On the deck of a small indoor robot, a 300 g computer (110 x 74 x 28 mm) has to stand upright, turned 45° in its own plane, and stay there through knocks of 5 g. Taking the deck's top, the robot head's middle line (left positive) and the computer's back face as zero, its M3 threads, 6 mm deep, are at -14.1 mm across and 112.1 mm up, 14.1 and 83.9, -38.9 and 87.4, and -10.6 and 59.1; the 3 mm deck has 3.4 mm holes 30 mm either side, 10 mm ahead of that face and 19 mm behind it, which can be reached only from below. Ten are wanted a year.

With its back face as the mounting plane, the computer needs only an upright plate with a foot. It is sintered in PA12 as one piece, lying on its front.

The plate is 4 mm thick, so an M3 x 8 screw from behind gets 4 mm of thread. Its outline is five-sided, 80 mm wide at the deck and drawn round the four tilted holes. A window low in the plate saves material.

The worst section is beside that window, 12 mm above the deck. At 5 g the computer pushes with 15 N at 98 mm: 15 x 86 = 1,290 N mm on two strips 31 mm wide in all, or 16 MPa even without the gussets. Two gussets 3 mm thick, behind the plate, stiffen it up to 64 mm.

The foot is 3 mm thick and reaches both ways past the plate. At each deck hole a boss 9 mm high takes a thread-forming 2.9 mm screw from below, with 6.5 mm of grip.

The part in OpenSCAD (millimetres):

```openscad
// Computer stand. The deck's top is at z = 86 and the computer's back face at y = -17; left is +x and ahead is -y.

$fn = 96;
eps = 0.01;

SIDES = [1, -1];
CASE_SCREW_PILOT = 2.3;
M3_SCREW_CLEAR = 3.4;
DECK_Z = 83;
DECK_THICK = 3;
RING_Z = DECK_Z + DECK_THICK;
COMPUTER_AT = [0, -17, 184];
COMPUTER_TILT = 45;
COMPUTER_HOLES = [for (x = [-35, 0], z = [-20, 20]) [x, z]];
STAND_WALL = 4;
STAND_FOOT = 9;
COMPUTER_FEET = [for (x = [-30, 30], y = [-27, 2]) [x, y]];
RIB_THICK = 3;

back = COMPUTER_AT[1];


module stand_foot(x, y, feet) {
    difference() {
        union() {
            translate([-x / 2, y[0], RING_Z])
                cube([x, y[1] - y[0], 3]);
            for (p = feet)
                translate([p[0], p[1], RING_Z])
                    cylinder(d = 8, h = STAND_FOOT);
        }
        for (p = feet)
            translate([p[0], p[1], RING_Z - eps])
                cylinder(d = CASE_SCREW_PILOT, h = STAND_FOOT - 1.2 + eps);
    }
}


module back_wall() {
    translate([0, back + STAND_WALL, 0])
        rotate([90, 0, 0])
            linear_extrude(STAND_WALL)
                difference() {
                    polygon([[-40, RING_Z], [40, RING_Z], [26, 174], [-12, 208], [-48, 176]]);
                    offset(r = 6) offset(delta = -6)
                        polygon([[-24, 98], [24, 98], [20, 130], [-26, 130]]);
                }
}


module rib() {
    rotate([90, 0, 90])
        linear_extrude(RIB_THICK, center = true)
            polygon([[back + 1, RING_Z], [back + 24, RING_Z], [back + 1, 150]]);
}


module computer_stand() {
    difference() {
        union() {
            back_wall();
            for (s = SIDES)
                translate([s * (21 + RIB_THICK / 2), 0, 0])
                    rib();
            stand_foot(80, [back - 16, back + 25], COMPUTER_FEET);
        }
        translate(COMPUTER_AT)
            rotate([0, -COMPUTER_TILT, 0])
                for (p = COMPUTER_HOLES)
                    translate([p[0], STAND_WALL + eps, p[1]])
                        rotate([90, 0, 0])
                            cylinder(d = M3_SCREW_CLEAR, h = STAND_WALL + 2 * eps);
    }
}


computer_stand();
```
